This is the last gear in the drive that rolls a robot's forearm. It passes 850 N m for long periods and 1,700 at peak, in oil.

It meshes with a 17-tooth, module 2 spur pinion on fixed centres 153 mm apart. Measured along the shaft from the bearing's face, the pinion's teeth run from 36 to 85 mm. The pinion's shaft also carries a wheel 156 mm across from 6 to 28 mm, with a 50 mm hub up to 36 mm. The main wheel sits on an iron tube with a 76 mm bore, 120.06 mm across from 1 to 75 mm, with a shoulder at 1 mm and a locknut whose face comes at 83 mm. A 1 mm shim, 144 mm outside, lies between wheel and bearing. The tube has a 20 mm key. Total backlash is 0.12 mm and nothing can be adjusted. We can hob but not grind flanks. 500 a year.

The centres give the tooth count: 2 × 153 / 2 − 17 = 136 teeth, 276 mm over the tips. The face is 45 mm wide, from 38 to 83, so the pinion overlaps it by 2 mm at each end.

Backlash decides the steel. A case-hardened wheel this size would warp in the quench by more than we can give away, with no grinding to mend it. I hob tempered 42CrMo4 to size and harden only the teeth by induction. Each tooth is thinned 0.06 mm as this wheel's half of the backlash.

The bore is 120.00 mm, a 0.06 mm shrink fit. I estimate its grip at over twice the 1,700 N m peak, so the key is only a back-up. Warmed by 100 °C the bore grows 0.14 mm and slips on. A 144 mm hub reaches from the teeth to the shoulder and shim, so the nut clamps the wheel to the shoulder, and the shim sets the bearings' preload. The hub can't be much thicker: it passes the 156 mm wheel by 153 − 78 − 72 = 3 mm.

CAD program (CadQuery, mm):

```python
"""Main wheel 4."""

import math
import cadquery as cq


def polar(r, angle):
    return r * math.cos(math.radians(angle)), r * math.sin(math.radians(angle))


class Gear:
    def __init__(self, module, teeth, z0, z1, thinned=0.15):
        self.module = module
        self.teeth = teeth
        self.z0 = z0
        self.z1 = z1
        self.thinned = thinned  # each tooth's share of the backlash

    @property
    def r(self):
        return self.module * self.teeth / 2

    @property
    def tip(self):
        return self.r + self.module


TUBE_KEY = (20, 12, 56)
WHEEL_4B = Gear(2, 136, 38, 83, 0.06)
SHIM = (130.5, 144, 1)
WHEEL_4B_BLANK = [(60, SHIM[2] + 1), (61, SHIM[2]), (72, SHIM[2]), (72, 38), (WHEEL_4B.tip, 38), (WHEEL_4B.tip, 83), (60, 83)]


def gear_outline(sketch, gear):
    """Involute teeth of 20 degrees, the first one on +x."""
    base, root = gear.r * math.cos(math.radians(20)), gear.r - 1.25 * gear.module

    def involute(r):
        return math.degrees(math.tan(math.acos(base / r)) - math.acos(base / r))

    def half(r):
        return 90 / gear.teeth - math.degrees(gear.thinned / 2 / gear.r) + involute(gear.r) - involute(r)

    for k in range(gear.teeth):
        def at(r, side):
            return polar(r, 360 * k / gear.teeth + side * half(r))

        sketch = sketch.lineTo(*at(root, -1)) if k else sketch.moveTo(*at(root, -1))
        sketch = (
            sketch.threePointArc(at(gear.r, -1), at(gear.tip, -1))
            .threePointArc(at(gear.tip, 0), at(gear.tip, 1))
            .threePointArc(at(gear.r, 1), at(root, 1))
        )
    return sketch.close()


def tooth_gaps(gear):
    rim = cq.Workplane("XY", origin=(0, 0, gear.z0)).circle(gear.tip + 5)
    return gear_outline(rim, gear).extrude(gear.z1 - gear.z0)


WHEEL_4B_KEYWAY = (TUBE_KEY[0], 64.9)

blank = cq.Workplane("XZ").polyline(WHEEL_4B_BLANK).close().revolve(360, (0, 0), (0, 1))
keyway = cq.Workplane("XY").box(WHEEL_4B_KEYWAY[1], WHEEL_4B_KEYWAY[0], 400, centered=(False, True, True))

result = blank.cut(keyway).cut(tooth_gaps(WHEEL_4B))
```
